Design the removable right wall of the control housing on top of an oven. Measure back from the wall's front edge, up from the deck, and inward from its outer face.

The wall is 833.8 long, between front cap and rear panel, and 325 high. The deck has M5 threads 18 in, at 36.9, 416.9 and 796.9 back, used with 10 mm washers. The front cap has M5 threads 14 in, at 52.5 and 272.5 up. The rear panel's 4.2 tapping screws must find their hold in this wall, 14 in, at 42.5, 162.5 and 282.5 up. Along the deck, the rear panel's own flange begins 30.5 in. The lid's edge lies 26 in.

A recessed pocket for the main breaker is welded behind the wall, with a mouth 155 long and 100 high, centred 184 back and 162 up. Mains wiring inside; opening must need a tool. 600 a year.

Flanges on all four edges stiffen a thin sheet, and three of them let the wall be screwed to its neighbours. It is 1.2 mm DC01, laser-cut, bent inward and powder-coated after its welded parts are on.

The front, top and rear flanges are 25 wide, which suits the screws 14 in and leaves 1 mm beside the lid. The foot is 30: its washers reach 23 in, so 7 mm of flange remains, and it still clears the rear panel's flange by 0.5.

The deck and cap holes are 5.5, clearance for M5. The three rear holes are 3.2 pilots, since the tapping screws cut their thread here. The corners are nearly closed, over small reliefs.

The breaker's window is a plain 155 x 100 cut-out that matches the pocket's mouth. With every screw out, the wall lifts away and uncovers the breaker's wiring.

CAD program (OpenSCAD, mm):

```openscad
// Head right. The origin is the middle of the wall's outer face; x points to the front edge, y up and z inward.
// SEAM_Y (the wall's front edge), POCKET_Y and DEPTH count back from the oven cabinet's front; DECK_Z, TOP_Z and FASCIA_Z count up from the floor.

$fn = 96;

DEPTH = 850;
DECK_Z = 1195;
TOP_Z = 1520;
SKIN = 1.2;
LIP = 25;         // return flanges, and their screws from the edge
LIP_SCREW = 14;
CORNER_GAP = 0.2;
PILOT = 3.2;      // for 4.2 tapping screws
CLEAR_5 = 5.5;    // ISO 273, medium
HEAD_H = TOP_Z - DECK_Z;
HEAD_Z = (TOP_Z + DECK_Z) / 2;
SEAM_Y = 15;
HEAD_SIDE_L = DEPTH - SKIN - SEAM_Y;
HEAD_FOOT = 30;
HEAD_FOOT_SCREW = 18;  // from the outer face of the sheet
HEAD_PITCH = 380;
BROW_PITCH = 220;
HEAD_REAR_PITCH = 120;
FASCIA_Z = 1357;
POCKET_Y = 199;
POCKET_W = 155;
POCKET_H = 100;
POCKET_D = 13;
eps = 0.01;

function arc(r, y, from, to, n = 24) =
    [for (i = [0 : n]) let (a = from + (to - from) * i / n) [r * cos(a), y + r * sin(a)]];

// A flange bent up from an edge at x = 0. At each end its bend stops short of length by relief, and its upright part runs past it by reach.
module flange(high, t, length, relief, reach) {
    rotate([90, 0, 0]) {
        linear_extrude(length - 2 * relief, center = true)
            polygon(concat(
                [[-eps, 0]],
                arc(2 * t, 2 * t, -90, 0),
                [[2 * t, high], [t, high]],
                arc(t, 2 * t, 0, -90),
                [[-eps, t]]
            ));
        linear_extrude(length + 2 * reach, center = true)
            translate([t, 2 * t])
                square([t, high - 2 * t]);
    }
}

// A sheet w x h overall on z = 0, with flanges of those heights bent up at radius t.
// Four flanges close their corners over round reliefs.
module pan(w, h, t, right, top, left, bottom) {
    across = w - 4 * t;
    deep = h - 4 * t;
    relief = t / 2;
    reach = t - CORNER_GAP;

    difference() {
        translate([-across / 2, -deep / 2, 0])
            cube([across, deep, t]);
        for (x = [-1, 1], y = [-1, 1])
            translate([x * across / 2, y * deep / 2, -eps])
                cylinder(r = relief, h = t + 2 * eps);
    }
    translate([across / 2, 0, 0])
        flange(right, t, deep, relief, reach);
    translate([0, deep / 2, 0])
        rotate([0, 0, 90])
            flange(top, t, across, relief, reach);
    translate([-across / 2, 0, 0])
        rotate([0, 0, 180])
            flange(left, t, deep, relief, reach);
    translate([0, -deep / 2, 0])
        rotate([0, 0, 270])
            flange(bottom, t, across, relief, reach);
}

module drill(d, reach = 16) {
    cylinder(d = d, h = 2 * reach, center = true);
}

difference() {
    pan(HEAD_SIDE_L, HEAD_H, SKIN, LIP, LIP, LIP, HEAD_FOOT);

    // deck screws, through the foot
    for (i = [-1 : 1])
        translate([i * HEAD_PITCH, -HEAD_H / 2, HEAD_FOOT_SCREW])
            rotate([90, 0, 0])
                drill(CLEAR_5);

    // front cap's screws
    for (j = [-1, 1])
        translate([HEAD_SIDE_L / 2, j * BROW_PITCH / 2, LIP_SCREW])
            rotate([0, 90, 0])
                drill(CLEAR_5);

    // rear screws
    for (j = [-1 : 1])
        translate([-HEAD_SIDE_L / 2, j * HEAD_REAR_PITCH, LIP_SCREW])
            rotate([0, 90, 0])
                drill(PILOT);

    // pocket opening
    translate([SEAM_Y + HEAD_SIDE_L / 2 - POCKET_Y, FASCIA_Z - HEAD_Z, POCKET_D + SKIN])
        cube([POCKET_W, POCKET_H, 40], center = true);
}
```
